In the gearbox of a limb-testing machine, a 16 mm steel pin on the output wheel swings round at 66 mm radius and must be stopped at both ends of its travel. The stop is fixed to the inner face of a 10 mm aluminium lid. The wheel's face is 20 mm from the lid, and the pin ends 3 mm short of it. A 15 mm rubber-like cushion goes on each side of the stop, and the pin must still swing through at least 300 degrees. The wheel's hub has a radius of 28.5 mm, a bearing cap of 45 mm radius comes through the lid on the same axis and stands 14 mm inside it, and the housing's wall lies 86 mm from the axis. The worst torque is 610 N m, in either direction, and everything runs in grease. One per machine, 300 a year.

The pin meets the cushion with its centre 29 mm to the side of the stop's middle. Its push is square to the cushion's face, so it acts only 59.3 mm from the axis, and 610 N m makes up to 10.3 kN. Screws alone would take that in shear, so I let a foot into the lid and leave the screws only to hold it down.

The block is milled from S355 in one piece, T-shaped. Its foot is 48 x 36 x 6 mm with 6 mm corners, and 4 mm of it sits in a pocket in the lid. Four tapped M6 holes take screws from outside. The foot stands 2 mm proud, which leaves 1 mm to the pin's end.

The rib is 12 mm thick, 36 mm long and 17 mm high, centred on the pin's path. The push acts about 9 mm above the foot, so the root sees 10,290 x 9 / 864 = 107 MPa. With both cushions the stop is 42 mm wide, and the pin swings through about 308 degrees. A thicker rib would cost travel.

CAD program (CadQuery, mm):

```python
"""Stop block. Its foot is let into the lid, so that the pocket takes the blow and the screws only hold it down."""

import cadquery as cq

LUG_R = 66
STOP_FOOT = (48, 36)
STOP_RIB = 12
STOP_SPAN = (-19, -2)
STOP_POCKET = 4
STOP_SCREWS = [(x, z - LUG_R) for x in (-16, 16) for z in (-10, 10)]

foot = (
    cq.Workplane("XY", origin=(0, 0, STOP_SPAN[1]))
    .center(0, -LUG_R)
    .rect(*STOP_FOOT)
    .extrude(STOP_POCKET - STOP_SPAN[1])
    .edges("|Z")
    .fillet(6)
)

rib = (
    cq.Workplane("XY", origin=(0, 0, STOP_SPAN[0]))
    .center(0, -LUG_R)
    .rect(STOP_RIB, STOP_FOOT[1])
    .extrude(STOP_SPAN[1] - STOP_SPAN[0])
)

screws = (
    cq.Workplane("XY", origin=(0, 0, STOP_SPAN[1]))
    .pushPoints(STOP_SCREWS)
    .circle(6 / 2)
    .extrude(STOP_POCKET - STOP_SPAN[1])
)

result = foot.union(rib).cut(screws)
```
